- Holds the driven, steered front wheel of a pedestrian machine. The wheel must come off sideways to the right.
- Datum: where the steering axis crosses the axle.
- Tyre: 460 mm diameter, 240 mm wide, centred on the datum.
- Wheel motor: its back face is 150 mm to the left, with four M12 threads on a 100 mm circle; ports leave through that face within 24 mm of the axle.
- Steering spindle: a 50 mm spigot from 268 to 280 mm up. The frame's underside is at 288 mm.
- Stop pin: 20 mm, upright, 75 mm ahead of the steering axis.
- Tiller hinge: two upright plates, 49 mm over their outsides, standing at 280 mm height from 121 to 198 mm ahead.
- Two 12 mm ribs will be welded inside, 49 mm ahead of and behind the axis.
- Loads: 1.3 kN on the wheel; 1.13 kN of traction, or 2.65 kN when the wheel jams.
- 150 a year.

Since the wheel leaves to the right, there is one leg, on the left, and it carries the motor. The wheel's load then acts 156 mm from the plate's middle: 1.3 kN × 156 mm = 203 N m. Across a leg 135 mm wide and 12 mm thick that is 63 MPa, before the ribs help. A jam's 2.65 kN twists it with 413 N m, or 64 MPa of shear. The shoulder is twisted harder, since the jam pushes at the ground, far below it: where it leaves the lower bend, 2.65 kN × (448 + 148) mm × sin 45° = 1117 N m, or 172 MPa of shear across 135 mm, before the ribs help. S355 yields at about 205 MPa in shear, so it bears all three, but the last leaves little to spare without the ribs.

I cut the yoke from one plate and bend it twice by 45°, with a 20 mm inner radius. The slanting shoulder follows the tyre's edge and brings the leg up to the top plate without a weld at the corner. The top's underside clears the tyre by 38 mm.

The top runs forward to 198 mm, to carry the tiller's hinge. It has holes for the spindle and the stop pin, which locate both before welding.

In the leg, a 62 mm hole passes the motor's ports, and four 13.5 mm holes its screws.

The part in CadQuery (millimetres):

```python
"""Yoke."""

from math import cos, hypot, radians, sin, tan
import cadquery as cq

CLEAR = {4: 4.5, 5: 5.5, 6: 6.6, 8: 9, 10: 11, 12: 13.5, 16: 16.5}  # clearance holes
TYRE_R = 230
WHEEL_OFFSET = 150
MOTOR_PCD = 100
STOP_RADIUS = 75
STOP_PIN = 20
SPINDLE_SPIGOT = 50
YOKE, YOKE_TOP, YOKE_NOSE, YOKE_KNEE, YOKE_LEG = 12, 510, -198, 443, (-58, 77)
YOKE_BEND = 20


def polar(length, angle, start=(0, 0)):
    return (start[0] + length * cos(radians(angle)), start[1] + length * sin(radians(angle)))


def bend(centre, first, x0, x1):
    """A 45 degree bend about a centre in y and z, from the angle first, between x0 and x1."""
    inner, outer = YOKE_BEND, YOKE_BEND + YOKE
    return (
        cq.Workplane("YZ", origin=(x0, 0, 0))
        .moveTo(*polar(outer, first, centre))
        .threePointArc(polar(outer, first + 22.5, centre), polar(outer, first + 45, centre))
        .lineTo(*polar(inner, first + 45, centre))
        .threePointArc(polar(inner, first + 22.5, centre), polar(inner, first, centre))
        .close()
        .extrude(x1 - x0)
    )


def make_yoke():
    """One leg carries the wheel motor. The origin is on the steering axis at the floor, 230 mm below the brief's datum; x points to the rear, y to the right and z up."""
    out, (x0, x1) = WHEEL_OFFSET + YOKE, YOKE_LEG
    edge = YOKE_TOP - YOKE_KNEE - out
    reach = YOKE_BEND + YOKE
    back = reach * tan(radians(45) / 2)  # from the sharp corner to the start of the bend
    slope = hypot(out + edge, YOKE_TOP - YOKE_KNEE)
    inset = (x0 - YOKE_NOSE) * back / slope  # the shoulder narrows by this over that length

    top = (
        cq.Workplane("XY", origin=(0, 0, YOKE_TOP))
        .polyline([(YOKE_NOSE, edge + back), (x1, edge + back), (x1, 90), (-120, 90), (YOKE_NOSE, 50)])
        .close()
        .extrude(-YOKE)
    )
    shoulder = (
        cq.Workplane(cq.Plane(origin=(0, edge, YOKE_TOP), xDir=(1, 0, 0), normal=(0, -1, 1)))
        .polyline([(YOKE_NOSE + inset, -back), (x1, -back), (x1, back - slope), (x0 - inset, back - slope)])
        .close()
        .extrude(-YOKE)
    )
    leg = (
        cq.Workplane("XZ", origin=(0, -WHEEL_OFFSET, 0))
        .polyline([(x1, YOKE_KNEE - back), (x0, YOKE_KNEE - back), (x0, 195), (-35, 170), (50, 170), (x1, 200)])
        .close()
        .extrude(YOKE)
    )
    upper_bend = bend((edge + back, YOKE_TOP - reach), 90, YOKE_NOSE + inset, x1)
    lower_bend = bend((reach - out, YOKE_KNEE - back), 135, x0, x1)
    yoke = top.union(upper_bend).union(shoulder).union(lower_bend).union(leg)

    face = cq.Workplane("XZ", origin=(0, -WHEEL_OFFSET + 1, TYRE_R))
    yoke = yoke.cut(face.polarArray(MOTOR_PCD / 2, 45, 360, 4).circle(CLEAR[12] / 2).extrude(YOKE + 2))
    yoke = yoke.cut(face.circle(62 / 2).extrude(YOKE + 2))

    under = cq.Workplane("XY", origin=(0, 0, YOKE_TOP - YOKE - 1))
    yoke = yoke.cut(under.circle((SPINDLE_SPIGOT + 0.4) / 2).extrude(YOKE + 2))
    return yoke.cut(under.center(-STOP_RADIUS, 0).circle(STOP_PIN / 2).extrude(YOKE + 2))


result = make_yoke()
```
